- Job: a cross member between the two frame rails of a spraying drone. It holds the back of the liquid tank and ties the rails together.
- Datum: the faces of the bosses on the tank's back are x = 0, with x toward the battery; y = 0 is mid-aircraft and z = 0 the line of the tank's bosses.
- Tank: four blind M4 threads at y = ±25 and ±75, faces flush at x = 0.
- Rails: inner faces at y = ±125.8. Each rail has two spacer-lined holes for M5 screws, at x = 5, z = ±16. The screws reach 12.8 mm past the rail's inner face.
- Battery: its near face stands at about x = 18 and must not be touched.
- Load: a full tank of 23.4 kg at 17.9 m/s², so 420 N, fore and aft. Other supports carry the tank's weight, also in a landing.
- Splashed with pesticide and fertiliser, washed daily.
- 2,000 a year.

The member must reach both rails, take screws into its ends and stay thin where the tank's screws pass. A constant section does all three, so I extrude it in 6063-T6, saw it to 251.6 mm and anodise it against the spray.

- The section is 42 mm high with a flat back for the tank. Two bulbs, 10 mm deep, give metal round the end threads at z = ±16. These are tapped M5, 15 mm deep, for the 12.8 mm that the screws reach.
- Between the bulbs the web is 4 mm thick. The M4 heads sit on it, below the bulbs' crests, and the battery keeps about 8 mm of air.
- The load is fore and aft, across the thin direction. Four forces of 105 N give 15.9 N m at mid-span. With a screw hole in the web the section modulus is about 340 mm³, so the stress is 47 MPa, well within the alloy's strength.

The part in CadQuery (millimetres):

```python
"""Divider."""

import cadquery as cq

RAIL_W = 22.225
RAIL_Y = 148
RAIL_IN = RAIL_Y - RAIL_W
DIVIDER_PORTS = [(5, -16), (5, 16)]
DIVIDER_SCREWS = (-75, -25, 25, 75)
CLEAR = {3: 3.4, 4: 4.5, 5: 5.5, 6: 6.6}  # clearance holes, ISO 273
PITCH = {3: 0.5, 4: 0.7, 5: 0.8, 6: 1, 8: 1.25, 12: 1.5, 16: 1.5, 20: 1.5}
DRILL_POINT = 0.3  # length of a 118 degree point, in diameters


def both(half):
    """An outline that is symmetric about x, from its upper half."""
    return half + [(x, -y) for x, y in half[::-1]]


def tapped(d, depth, thread):
    """A tapped hole's cutter, from the origin along +y."""
    core = round(d - PITCH[d], 1)
    return (
        cq.Workplane("XY")
        .polyline([(0, 0), (d / 2, 0), (d / 2, thread), (core / 2, thread),
                   (core / 2, depth), (0, depth + DRILL_POINT * core)])
        .close()
        .revolve(360, (0, 0, 0), (0, 1, 0))
    )


DIVIDER_SECTION = both([(0, 21), (8, 21), (10, 19), (10, 13), (4, 8)])

divider = (
    cq.Workplane("XZ")
    .polyline(DIVIDER_SECTION)
    .close()
    .extrude(RAIL_IN, both=True)
    .copyWorkplane(cq.Workplane("YZ", origin=(4, 0, 0)))
    .pushPoints([(y, 0) for y in DIVIDER_SCREWS])
    .hole(CLEAR[4])
)

for x, z in DIVIDER_PORTS:
    port = tapped(5, 18, 15).translate((x, -RAIL_IN, z))
    divider = divider.cut(port).cut(port.mirror("XZ"))

result = divider
```
